In a coil winder's core clamp, two links tie a pair of swinging levers to a central slider, so that three rollers close together. Each link joins a lever pin to the slider's middle pin, 72.5 mm away, and both links meet on that middle pin. Every pin carries a plain steel bush, 8.96 outside and 6.55 long, clamped between the lever or slider above it and a washer below; all links must lie within that one height. The levers swing about 6° in all. With no core in the clamp, the spring pulls each link with up to 120 N. At two a machine, 400 are needed a year, and right and left should be the same item.

Both links have to share one bush 6.55 long, so they can't simply be stacked at full thickness. I cut each from 6.35 S235 plate, 16 wide with round ends, and mill away half the thickness round the middle eye. Each half is 3.155 thick, which leaves 0.04 between them. Turned over, the right link becomes the left one.

The eyes are 9 in diameter, 0.04 over the bush, and the link is 0.2 shorter than the bush, so it stays free when the screws are tight. The weakest section is the lapped eye: (16 − 9) × 3.155 = 22 mm², or 5.4 MPa of plain tension at 120 N. The stack sets the thickness, not the load. Lap and both eyes are machined in one set-up, to keep the eyes square to the lap. The link is nickel plated.

The part in CadQuery (millimetres):

```python
"""Side link."""

import math
import cadquery as cq

FLAT_6 = 6.35
PLAY = 0.04
LINK_W = 16
LINK_PIN = (64, 66)
MID_PIN = (0, 32)
LINK_L = math.dist(MID_PIN, LINK_PIN)
LINK_BUSH_D = 9


def make_side_link():
    """Half lapped at the middle pin: the left one is the right one turned over."""
    link = (
        cq.Workplane("XY")
        .pushPoints([(LINK_L / 2, 0)])
        .slot2D(LINK_L + LINK_W, LINK_W)
        .pushPoints([(0, 0), (LINK_L, 0)])
        .circle(LINK_BUSH_D / 2)
        .extrude(FLAT_6 / 2, both=True)
    )
    lap = (
        cq.Workplane("XY")
        .box(2 * LINK_W - 4, 2 * LINK_W, FLAT_6, centered=False)
        .translate((-LINK_W, -LINK_W, -PLAY / 2))
    )
    return link.cut(lap)


result = make_side_link()
```
